- Housing of a DN80 oil butterfly valve, outdoors; 4,000 a year. Datum: bore centre at mid-thickness, y towards the tank, z up. Sizes in mm.
- Flanges: 150 square, bore 80, 30 apart. Four M16 studs on a 150 circle, on the diagonals; collar pockets 22 x 35 x 12, radiator side, long axis tangential.
- Face rings: seated Ø92 to 115, 7.8 high, squeezed 23%.
- Disc seal, shut: 14° cone, y 7.75 to 10.25; seat radius 37.37 at y 9.
- Spindle at x 1: foot Ø9.95 to z -48, journal Ø11.95, O-rings at z 46 and 52, collar Ø13.8 at z 56.7 to 58.7.
- Gland M18 x 1 on a copper ring at z 59; top at z 68.
- Stop plate, z 68.8 to 74.8: hub Ø17.5, two 5 wide lugs to radius 12.7, turning 45° either side of x; 70 N m.
- Cap: M6 at x ±23. Nameplate: 2 mm pins, 15 x 35 apart, left side.
- 10 bar, vacuum. Drills reach 14 diameters.

The body must be tight under vacuum and carry everything else, so I forge it in S235 with the bore pierced, then machine and paint it. A casting could have pores where the metal is thin.

The bore narrows from 80 mm through a bevelled step to the 14° seat and a 73.5 mm throat. The spindle hole ends at y 6, so the seal at 7.75 meets an unbroken cone.

All spindle holes are cut from the top on one axis. The foot hole is blind and 125 mm deep, 12.5 diameters of a 10 mm drill. A 60° cone leads the O-rings into the 12 mm bore.

The recess for the stop plate is 6.5 mm deep, with flat walls 2.5 mm off the spindle's axis. They meet the 5 mm lugs squarely after exactly 90°.

The face grooves are 6 mm deep, which squeezes a 7.8 mm ring by 23% once steel meets steel. The stud holes are 21 mm, 1 mm under the pocket's width, so no feather edge is left.

The model, in FreeCAD:

```python
"""Body."""

import FreeCAD as App
import Part
from FreeCAD import Vector
from math import cos, radians, sqrt, tan

SIDE = 150
THICK = 30
CORNER_R = 1.5
EDGE_BREAK = 0.5
BORE = 80
STUD_CIRCLE = 150
STUD_HOLE = 21  # 1 under the pocket's width, which leaves no feather edge
POCKET_W, POCKET_L, POCKET_DEPTH, POCKET_BREAK = 22, 35, 12, 0.8
GROOVE_IN, GROOVE_OUT = 92, 115
GROOVE_DEPTH = 6  # alike in both faces
TOP = SIDE / 2
FACE = THICK / 2
STEP_D, STEP_Y, SEAT_Y = 78, 4.2, 5.5  # the bore ends in a bevelled step that leads the seal in
SEAT_ANGLE, THROAT_D, THROAT_Y = 14, 73.5, 11.5
OFFSET = 1  # the spindle stands beside the seat's axis, and so draws the seal off the seat as it opens
JOURNAL_D = 12
FOOT_D = 10
FOOT_HOLE_END = -50
ENTRY_D, ENTRY_ANGLE = 12.8, 60  # cone that leads the spindle's O-rings in
THRUST_T = 2
THRUST_HOLE = 14
THRUST_PLAY = 0.3  # half of it goes as the gland's copper ring is crushed
GLAND_D = 18
GLAND_PITCH = 1
BOX_D, BOX_DEPTH, BOX_TAP = GLAND_D - GLAND_PITCH, 16, 14.4
BOX_Z = TOP - BOX_DEPTH
THRUST_Z = BOX_Z - THRUST_T - THRUST_PLAY
TRAVEL = 90
LUG_W = 5
LUG_R = 1.6
RECESS_D, RECESS_REACH, RECESS_DEPTH = 18.5, 13, 6.5
BOLT_D = 6
BOLT_CORE = 5
BOLT_SPAN = 46
BOLT_TAP, BOLT_DRILL = 12, 15
RIVET_D = 2
RIVET_DRILL = 5.5
RIVET_GRID = (15, 35)
ORIGIN = Vector(0, 0, 0)
X, Y, Z = Vector(1, 0, 0), Vector(0, 1, 0), Vector(0, 0, 1)
DECK = Vector(OFFSET, 0, TOP)
STUD_ANGLES = (45, 135, 225, 315)
STUDS = [App.Rotation(Y, a).multVec(Vector(STUD_CIRCLE / 2, -FACE, 0)) for a in STUD_ANGLES]
BOLTS = [Vector(x, 0, TOP) for x in (-BOLT_SPAN / 2, BOLT_SPAN / 2)]
RIVETS = [Vector(-TOP, i * RIVET_GRID[0] / 2, j * RIVET_GRID[1] / 2) for i in (-1, 1) for j in (-1, 1)]


def seat(y, squeeze=0):
    """The point (radius, y) of the seat, or of the free seal that it squeezes."""
    return THROAT_D / 2 + (THROAT_Y - y) * tan(radians(SEAT_ANGLE)) + squeeze, y


def drill(top, diameter, depth):
    """A hole's cylinder, down from the point top."""
    return Part.makeCylinder(diameter / 2, depth, top, -Z)


BORE_LINE = [(BORE / 2, -FACE), (STEP_D / 2, STEP_Y), seat(SEAT_Y), seat(THROAT_Y), (THROAT_D / 2, FACE)]

body = Part.makeBox(SIDE, THICK, SIDE, Vector(-TOP, -FACE, -TOP))
body = body.makeFillet(CORNER_R, [e for e in body.Edges if abs(e.CenterOfMass.y) < 1e-6])

points = [(0, -FACE), *BORE_LINE, (0, FACE), (0, -FACE)]
profile = Part.Face(Part.makePolygon([Vector(x, y, 0) for x, y in points]))
body = body.cut(profile.revolve(ORIGIN, Y, 360))
body = body.makeChamfer(EDGE_BREAK, [e for e in body.Edges if abs(abs(e.CenterOfMass.y) - FACE) < 1e-6])

for y in (-FACE, FACE - GROOVE_DEPTH):
    groove = Part.makeCylinder(GROOVE_OUT / 2, GROOVE_DEPTH, Vector(0, y, 0), Y)
    groove = groove.cut(Part.makeCylinder(GROOVE_IN / 2, GROOVE_DEPTH, Vector(0, y, 0), Y))
    body = body.cut(groove)

# stud pockets, long across the radius
r = POCKET_W / 2
a = (POCKET_L - POCKET_W) / 2
x = STUD_CIRCLE / 2
p1, p2 = Vector(x - r, -FACE, -a), Vector(x - r, -FACE, a)
p3, p4 = Vector(x + r, -FACE, a), Vector(x + r, -FACE, -a)
slot = Part.Wire([
    Part.LineSegment(p1, p2).toShape(),
    Part.Arc(p2, Vector(x, -FACE, a + r), p3).toShape(),
    Part.LineSegment(p3, p4).toShape(),
    Part.Arc(p4, Vector(x, -FACE, -a - r), p1).toShape(),
])
pocket = Part.Face(slot).extrude(Y * POCKET_DEPTH)
for angle in STUD_ANGLES:
    body = body.cut(pocket.rotated(ORIGIN, Y, angle))
rims = [
    e for e in body.Edges
    if abs(e.CenterOfMass.y + FACE) < 1e-6
    and min(e.CenterOfMass.distanceToPoint(stud) for stud in STUDS) < POCKET_L / 2
]
body = body.makeChamfer(POCKET_BREAK, rims)
for stud in STUDS:
    body = body.cut(Part.makeCylinder(STUD_HOLE / 2, THICK, stud, Y))

# the quarter turn of each lug
w = LUG_W / 2
reach = sqrt(RECESS_REACH**2 - w**2)
middle = RECESS_REACH * cos(radians(45))
p1, p2, p3 = Vector(-w, -w, 0), Vector(reach, -w, 0), Vector(-w, reach, 0)
sector = Part.Wire([
    Part.LineSegment(p1, p2).toShape(),
    Part.Arc(p2, Vector(middle, middle, 0), p3).toShape(),
    Part.LineSegment(p3, p1).toShape(),
])
lug = Part.Face(sector).extrude(-Z * RECESS_DEPTH)
corners = [
    e for e in lug.Edges
    if abs(e.CenterOfMass.z + RECESS_DEPTH / 2) < 1e-6 and e.CenterOfMass.x + e.CenterOfMass.y > 0
]
lug = lug.makeFillet(LUG_R, corners)
recess = drill(ORIGIN, RECESS_D, RECESS_DEPTH)
for angle in (-TRAVEL / 2, 180 - TRAVEL / 2):
    recess = recess.fuse(lug.rotated(ORIGIN, Z, angle))
body = body.cut(recess.removeSplitter().translated(DECK))

for diameter, depth in (
    (GLAND_D, BOX_TAP),
    (BOX_D, BOX_DEPTH),
    (THRUST_HOLE, TOP - THRUST_Z),
    (JOURNAL_D, TOP),
    (FOOT_D, TOP - FOOT_HOLE_END),
):
    body = body.cut(drill(DECK, diameter, depth))
entry_depth = (ENTRY_D - JOURNAL_D) / 2 / tan(radians(ENTRY_ANGLE / 2))
body = body.cut(Part.makeCone(ENTRY_D / 2, JOURNAL_D / 2, entry_depth, Vector(OFFSET, 0, THRUST_Z), -Z))

for bolt in BOLTS:
    body = body.cut(drill(bolt, BOLT_D, BOLT_TAP))
    body = body.cut(drill(bolt, BOLT_CORE, BOLT_DRILL))
for rivet in RIVETS:
    body = body.cut(Part.makeCylinder(RIVET_D / 2, RIVET_DRILL, rivet, X))

result = body.removeSplitter()
Part.show(result)
```
